Every wheel drum on a tracked crawler needs a cover that keeps mud out and holds the outer bearing in its hub. That is 864 a year, with no money for special tooling.

Depths count inward from the drum's flat outer face. The bearing, 52 mm in diameter, lies in an open bore with its outer ring at 15 mm depth. The axle's nut, 34.6 mm across corners, fills the middle, and the axle's tip stands 0.5 mm proud of the face. Three M4 threads on a 108 mm circle lie in the hub's flange from 27 to 34 mm depth; screws through cover and drum also clamp the drum. Outside, 25 mm are free. In a pivot turn the bearing may push on the cover with 1.3 kN.

I turn it from acetal bar, which does not rust, takes up little water and needs no mould.

A spigot 51.7 mm in diameter and 15 mm long enters the bearing's bore and stops against the outer ring. Its pocket is 42 mm wide, so the nut's corners have room. The remaining ring has 630 mm² at its chamfered tip, but the bearing touches it only with the steel face outside its seal, about 46 to 50 mm in diameter. On these 300 mm², 1.3 kN presses with about 4.3 MPa, which acetal bears easily.

The flange is 125 mm in diameter and 6 mm thick. The pocket runs 2.5 mm into it, which leaves 2 mm before the axle's tip and a 3.5 mm floor. Three countersunk 4.5 mm holes keep the screw heads below the face, where stones cannot catch them. From there an M4 × 40 reaches through the whole flange thread.

The part in CadQuery (millimetres):

```python
"""Hub cap. Its spigot holds the outer bearing in the wheel.

Z points outward from the track's centre plane, and the drum's outer face lies at z = DRUM_OUT.
"""

import cadquery as cq

DRUM_OUT = 113
CAP_D = 125
CAP_H = 6
CAP_PCD = 108
CAP_SCREWS = 3
CAP_HOLE, CAP_SINK = 4.5, 9.2
BEARING_W = 15
INBOARD_W = 12
CAP_SPIGOT, CAP_POCKET, CAP_FLOOR = 51.7, 42, DRUM_OUT + 2.5
SLEEVE_END = 49
SPACER_L = 22
BEARING_Z = (SLEEVE_END, SLEEVE_END + INBOARD_W + SPACER_L)
STACK_END = BEARING_Z[1] + BEARING_W


def half_section(points):
    """The (radius, z) outline of a round piece."""
    return cq.Workplane("XZ").polyline(points).close()


CAP_FACE = DRUM_OUT + CAP_H
CAP_OUTLINE = [(CAP_SPIGOT / 2 - 0.5, STACK_END), (CAP_SPIGOT / 2, STACK_END + 0.5), (CAP_SPIGOT / 2, DRUM_OUT), (CAP_D / 2, DRUM_OUT), (CAP_D / 2, CAP_FACE - 1), (CAP_D / 2 - 1, CAP_FACE)]

cap = (
    half_section([*CAP_OUTLINE, (0, CAP_FACE), (0, CAP_FLOOR), (CAP_POCKET / 2, CAP_FLOOR), (CAP_POCKET / 2, STACK_END)])
    .revolve(360, (0, 0), (0, 1))
    .copyWorkplane(cq.Workplane("XY", origin=(0, 0, CAP_FACE)))
    .polarArray(CAP_PCD / 2, 0, 360, CAP_SCREWS)
    .cskHole(CAP_HOLE, CAP_SINK, 90, depth=CAP_H)
)

result = cap
```
